The forearm of an industrial robot turns in an oil-filled housing. Its cast iron tube is too soft for a seal lip to run on, so it needs a separate running surface.

- Datum: the shoulder on the tube. From it, a land of 150.1 mm diameter runs 26 mm toward the bearing. The bearing's face stands at 27 mm, and its seat is 140 mm across, so the part can pass over it.
- The seal is 160 × 180 × 10 mm and lies from 7 to 17 mm; its lip touches at 14 to 16 mm.
- At assembly the tube enters the seal bearing end first, and the lip must not be cut.
- Turning: ±300° at up to 250°/s, in both directions, with oil on one side and dirt on the other.
- It must never creep on the tube or leak beneath.
- 1,500 a year.

Grit under a lip wears a groove, so the track has to be hard: 100Cr6, turned from tube and hardened to 60 HRC. The outside is then plunge ground to 160 mm. A traversing wheel would leave a fine spiral that pumps oil past the lip in one direction.

The bore is ground to 150 mm, 0.1 mm under the land, and the sleeve is shrunk on against the shoulder. Hoop stress is at most 0.1 / 150 × 210,000 = 140 MPa, low for this steel. Warming it by 56 K takes up the interference; a little more lets it slide on.

It is 26 mm long and 5 mm thick, and ends 1 mm short of the bearing. That end has a cone, 3.5 mm high over 7.5 mm, which opens the lip gently. The cone begins 18.5 mm from the shoulder, clear of where the lip runs.

The part in CadQuery (millimetres):

```python
"""Front seal sleeve. The tube's shoulder lies at z = -211, and +z points from it toward the bearing."""

import cadquery as cq

LIP_LEAD = {80: (2.25, 5), 90: (2.75, 7.5), 100: (2.75, 6), 160: (3.5, 7.5)}  # rise and length of the cone that leads a shaft into its lip seal, DIN 3760

FRONT_SEAL = (160, 180, 10)

start, end = -211, -185
edge = 0.5
rise, length = LIP_LEAD[FRONT_SEAL[0]]
outer_r, inner_r = FRONT_SEAL[0] / 2, 150 / 2

outer = [
    (outer_r - edge, start),
    (outer_r, start + edge),
    (outer_r, end - length),
    (outer_r - rise, end),
]
inner = [
    (inner_r + edge, start),
    (inner_r, start + edge),
    (inner_r, end - edge),
    (inner_r + edge, end),
]

result = (
    cq.Workplane("XZ")
    .polyline(outer + inner[::-1])
    .close()
    .revolve(360, (0, 0), (0, 1))
)
```
